Cover for a satellite antenna on the nose of a spraying drone. The antenna is a cylinder, 24 mm across and 35 mm high, that stands on the nose's deck; its foot is the datum. Its lead goes down through a 10 mm hole in the middle. It has no screws of its own: only the cover holds it down. The deck is a 2.5 mm plastic skin with two further holes of 4.4 mm at y ±16, which can be reached only from below.

The cover keeps rain and knocks off the antenna and must let its signal through on every side and upward. It sees full sun for years, fertiliser mist and a hand that grabs it by mistake. Volume is 40,000 a year.

The signal rules out metal, and years of sun favour ASA, which weathers well unpainted. It is injection-moulded as a closed cap, about 2 mm thick everywhere but at its two screw bosses, so that it blocks little and cools evenly.

The upper part fits closely round the antenna: 24.6 mm wide inside at the top, with a height of 36 mm inside and 38 mm outside. The screws at y ±16 do not fit inside that width, so the lower 20 mm widens to a 44 mm foot. The foot also spreads a sideways pull over the deck.

The height leaves a gap of 1 mm over the antenna. Without it, an antenna that is 0.2 mm too tall would lift the foot off the deck, and a shorter one would rattle. A 2 mm disc of soft foam, 20 mm across, lies on the antenna's top; squeezed to about 1 mm, it holds the antenna down.

Two bosses stand inside the foot, joined to its wall, and stay just clear of the antenna. They have 17.5 mm deep pilot holes for 3.5 mm thread-forming screws, driven from below through the deck. No screw shows outside, and no hole lets rain in. At the foot, 4.5 mm of plastic lies between each pilot hole and the outside; it cools last and may leave a shallow sink mark there, which does the cover no harm. All upright faces have draft, and the cap leaves a simple two-part mould. The bosses' inner faces run on up to the ceiling, starting there at y ±12.3 with 1° of draft, so that the core draws straight out. If they ended 24 mm above the deck, a step would jut 0.3 mm into the room and lock in the wider core above it.

CAD program (OpenSCAD, mm):

```openscad
// Antenna post.

$fn = 96;

PILOT = 2.8;
DRAFT = 0.6;  // of the cored holes
BOTH = [1, -1];
eps = 0.01;

POST_H = 38;  // leaves 1 mm over the antenna for a squeezed foam disc
POST_SCREWS = [[0, 16], [0, -16]];

function unit(v) = v / norm(v);
function xy(corner) = [corner[0], corner[1]];

// Points of an outline through corners [x, y, radius].
function outline(corners) = [
    for (k = [0 : len(corners) - 1])
        let (
            n = len(corners),
            tip = xy(corners[k]),
            radius = corners[k][2],
            come = unit(tip - xy(corners[(k + n - 1) % n])),
            go = unit(xy(corners[(k + 1) % n]) - tip),
            turn = atan2(cross(come, go), come * go),
            side = sign(turn) * [-come[1], come[0]],
            start = tip - come * radius * tan(abs(turn) / 2),
            steps = radius > 0 ? ceil(abs(turn) * $fn / 360) : 0
        )
        for (i = [0 : steps])
            let (a = steps > 0 ? abs(turn) * i / steps : 0)
            start + radius * (come * sin(a) + side * (1 - cos(a)))
];

// A profile [radius, height, fillet] revolved about Z.
module spin(profile) {
    rotate_extrude() polygon(outline(profile));
}

// Cored holes for thread-forming screws.
module pilots(depth, at) {
    for (p = at)
        translate([p[0], p[1], -eps])
            cylinder(
                h = depth + eps,
                r1 = (PILOT + 0.12) / 2 + eps * tan(DRAFT),
                r2 = (PILOT + 0.12) / 2 - depth * tan(DRAFT)
            );
}

module post_room() {
    spin([
        [0, -eps, 0], [20, -eps, 0], [20, 0, 0],
        [16.4, 19, 1], [13, 20.5, 2],
        [12.3, POST_H - 2, 2], [0, POST_H - 2, 0]
    ]);
}

// A drafted screw boss, 7.6 wide with corners of radius 2 at the ceiling.
module screw_boss(draft = 1, over = 1) {
    ceiling = POST_H - 2;
    hull()
        for (x = [-1.8, 1.8], y = [14.3, 24])
            translate([x, y, -over])
                cylinder(
                    h = ceiling + 2 * over,
                    r1 = 2 - (ceiling + over) * tan(draft),
                    r2 = 2 + over * tan(draft)
                );
}

difference() {
    spin([
        [0, 0, 0], [22, 0, 0],
        [18.2, 20.5, 2], [15, 22, 1],
        [14.3, POST_H, 4], [0, POST_H, 0]
    ]);
    difference() {
        post_room();
        for (s = BOTH)  // the bosses run up to the ceiling, so that the core draws straight out
            rotate([0, 0, s > 0 ? 0 : 180]) screw_boss();
    }
    pilots(17.5, POST_SCREWS);
}
```
